- The weight whose pull keeps a hand-held drum turning. It swings on a lace at up to 200 rpm, close to the user's fingers.
- Mass: 8 to 12 g.
- Datum: middle of the wire ring that it hangs from, 5.6 mm across outside.
- From the ring, two 1.2 mm brass wires run down side by side, 2.6 mm across together. They are straight from 3.1 to 7.1 mm below the datum and must be held over at least 4 mm.
- Load: a 30 N tug against the ring.
- At rest it hangs 25.5 mm from the axis of a handle 18 mm thick, and it is packed beside that handle: at most 18 mm across.
- It is seen and touched, so it should look finished.
- 20,000 a year.

Small and heavy is what the room and the mass ask for. Solid brass C360 at 13 mm weighs 9.5 g with its hole; the same weight in zinc would need about 14 mm. Brass also takes solder, which holds the wires against the tug.

It is turned from bar and parted at a small flat, 6.3 mm from its middle and 3.2 mm across. The flat gives the drill a square start. The hole is 2.7 mm wide and 5 mm deep. With the flat 2.9 mm below the ring's middle, the wires sit 4.2 mm deep and leave 0.8 mm below their ends.

Two fine lines, 0.4 mm wide and 0.2 mm deep, run round it 2.8 mm to either side of the middle, as decoration cut in the same turning. All the rest is a plain sphere with nothing to catch a finger. It is plated gold and lacquered once the wires are soldered in, so heat can't spoil the finish.

The model, in FreeCAD:

```python
"""Ball, drawn about its own middle, which lies 9.2 mm below the datum; the flat faces up, toward the ring."""

from math import sqrt
import FreeCAD as App
import Part
from FreeCAD import Vector

BALL_D, LINE_Z, LINE_W, LINE_DEPTH = 13, 2.8, 0.4, 0.2
BALL_FLAT_Z, STEM_HOLE, STEM_DEPTH = 6.3, 2.7, 5

line_r = sqrt((BALL_D / 2) ** 2 - LINE_Z ** 2)

above_flat = Part.makeBox(BALL_D, BALL_D, BALL_D, Vector(-BALL_D / 2, -BALL_D / 2, BALL_FLAT_Z))

lines = []
for z in (LINE_Z, -LINE_Z):
    base = Vector(0, 0, z - LINE_W / 2)
    outer = Part.makeCylinder(line_r - LINE_DEPTH + 1, LINE_W, base)
    inner = Part.makeCylinder(line_r - LINE_DEPTH, LINE_W, base)
    lines.append(outer.cut(inner))

stem_hole = Part.makeCylinder(STEM_HOLE / 2, STEM_DEPTH, Vector(0, 0, BALL_FLAT_Z - STEM_DEPTH))

ball = Part.makeSphere(BALL_D / 2).cut(above_flat)
for line in lines:
    ball = ball.cut(line)
ball = ball.cut(stem_hole)

result = ball
Part.show(result)
```
